A 1.4 kg battery, 170 mm long, is strapped onto this deck of a quadcopter and presses on it with 60 N in a hard pull-up. The deck rests on 5 mm standoffs with M3 threads. From the craft's centre, x towards the tail, they're at (-85, ±15), (-47, ±15), (47, ±15) and (106.5, ±11.5). The battery socket, 15.6 mm wide and 8.1 mm long, comes up from below at x = 114.3 and takes M2.5 screws at y = ±10.25. Plugging in pushes on it with another 60 N. A fan-cooled transmitter lies 16.5 mm underneath from x = 51 to 102, with the sides open, and needs air. Weight matters, and 20,000 are needed a year.

The plate spans at most 94 mm between standoffs, so strength is easy and weight decides. Phenolic laminate, 2.5 mm thick, has half the density of aluminium and insulates around the battery socket. With 60 N spread over 170 mm, the narrowest section between the middle standoffs, 15.6 mm of material, sees about 24 MPa as a simple span.

It is routed with a 2 mm cutter, so the window corners have a 1.1 mm radius. Eight windows lighten the middle and leave a spine and two edge strips. Slots and small holes over the transmitter save a little more, but the battery covers most of them, so they can't be counted on for air. That comes in from the open sides, through the 16.5 mm gap under the plate.

The outline swells to about 38 mm round the front and middle screws. At the tail it forks round the socket with 0.25 mm of play, and the socket's screws sit in the fork's two prongs. They're only 7.8 mm behind the rear standoffs, but plugging in still bends the plate there with 60 × 7.8 = 468 N mm, more than the battery does in the middle. The 14 mm of material left beside the standoffs' holes sees about 32 MPa, the most anywhere in the plate, and the laminate bears about 100 MPa.

CAD program (FreeCAD, mm):

```python
"""Top plate."""

import math

import FreeCAD as App
import Part
from FreeCAD import Vector

TOP_T = 2.5
M25_HOLE = 2.7
M3_HOLE = 3.2
FRONT_X, MID_X, REAR_X, POST_Y, REAR_Y = -85, 47, 106.5, 15, 11.5
POSTS = [(x, side * y) for x, y in ((FRONT_X, POST_Y), (-MID_X, POST_Y), (MID_X, POST_Y), (REAR_X, REAR_Y)) for side in (-1, 1)]
TOP_END = 117.5
WINDOW_IN, WINDOW_OUT, WINDOW_R = 2, 9, 1.1
WINDOWS = [(-76, -50, -71.5, -54), (-45.5, -20, -41, -15.5), (-15, 15, -10.5, 10.5), (20, 45.5, 15.5, 41)]
VENT_Y, VENTS, VENT_DOTS, VENT_DOT_D = 4.5, [(49.5, 56, 4), (68.5, 93, 3)], (60, 64.5), 2.2
XT60_X = 114.3
XT60_W = 15.6
XT60_T = 8.1
XT60_HOLES = 20.5


def rounded(corners):
    """A face through corners (x, y, radius)."""
    points = [Vector(x, y, 0) for x, y, r in corners]
    arcs = []
    for i, (x, y, r) in enumerate(corners):
        p = points[i]
        u = (points[i - 1] - p).normalize()
        v = (points[(i + 1) % len(points)] - p).normalize()
        half_angle = u.getAngle(v) / 2
        setback = r / math.tan(half_angle)
        middle = p + (u + v).normalize() * (r / math.sin(half_angle) - r)
        arcs.append((p + u * setback, middle, p + v * setback))
    edges = []
    for i, arc in enumerate(arcs):
        edges.append(Part.Arc(*arc).toShape())
        edges.append(Part.LineSegment(arc[2], arcs[(i + 1) % len(arcs)][0]).toShape())
    return Part.Face(Part.Wire(edges))


def both_sides(half):
    """All corners of an outline from those of its +y half."""
    return half + [(x, -y, r) for x, y, r in reversed(half) if y]


def symmetric(half):
    """A face from the corners of its +y half."""
    return rounded(both_sides(half))


def slot(start, end, y, width):
    """A face of a round-ended slot along x."""
    r = width / 2
    a, b = Vector(start + r, y - r, 0), Vector(end - r, y - r, 0)
    c, d = Vector(end - r, y + r, 0), Vector(start + r, y + r, 0)
    return Part.Face(Part.Wire([
        Part.LineSegment(a, b).toShape(),
        Part.Arc(b, Vector(end, y, 0), c).toShape(),
        Part.LineSegment(c, d).toShape(),
        Part.Arc(d, Vector(start, y, 0), a).toShape(),
    ]))


XT60_SCREWS = [(XT60_X, side * XT60_HOLES / 2) for side in (-1, 1)]

ear = [(FRONT_X + 3, 10.5, 2), (FRONT_X - 4, 11.5, 3), (FRONT_X - 4, 19, 3.5), (FRONT_X + 3, 19, 3), (FRONT_X + 8, 16, 3)]
front_boss = [(-MID_X - 6, 16, 3), (-MID_X - 2.5, 18.8, 3), (-MID_X + 2.5, 18.8, 3), (-MID_X + 7, 14.8, 3)]
rear_boss = [(MID_X - 7, 14.8, 3), (MID_X - 2.5, 18.8, 3), (MID_X + 2.5, 18.8, 3), (MID_X + 9.5, 12, 5)]
notch_y, notch_x = XT60_W / 2 + 0.25, XT60_X - XT60_T / 2 - 0.25
fork = [(94, 12, 5), (99.5, 15.2, 4), (TOP_END, 15.2, 1.5), (TOP_END, notch_y, 0.5), (notch_x, notch_y, 1.3)]
up = Vector(0, 0, TOP_T)
plate = symmetric(ear + front_boss + rear_boss + fork).extrude(up)

cuts = []
for side in (-1, 1):
    for a, b, c, d in WINDOWS:
        corners = [(a, WINDOW_IN), (b, WINDOW_IN), (d, WINDOW_OUT), (c, WINDOW_OUT)]
        cuts.append(rounded([(x, side * y, WINDOW_R) for x, y in corners]).extrude(up))
cuts.append(symmetric([(REAR_X - 2, 7, WINDOW_R), (REAR_X + 1.9, 3, 2)]).extrude(up))
for start, end, width in VENTS:
    for side in (-1, 1):
        cuts.append(slot(start, end, side * VENT_Y, width).extrude(up))

dots = [(x, side * VENT_Y) for x in VENT_DOTS for side in (-1, 1)]
for places, diameter in ((dots, VENT_DOT_D), (POSTS, M3_HOLE), (XT60_SCREWS, M25_HOLE)):
    for x, y in places:
        cuts.append(Part.makeCylinder(diameter / 2, TOP_T + 2, Vector(x, y, -1)))

result = plate.cut(cuts)
Part.show(result)
```
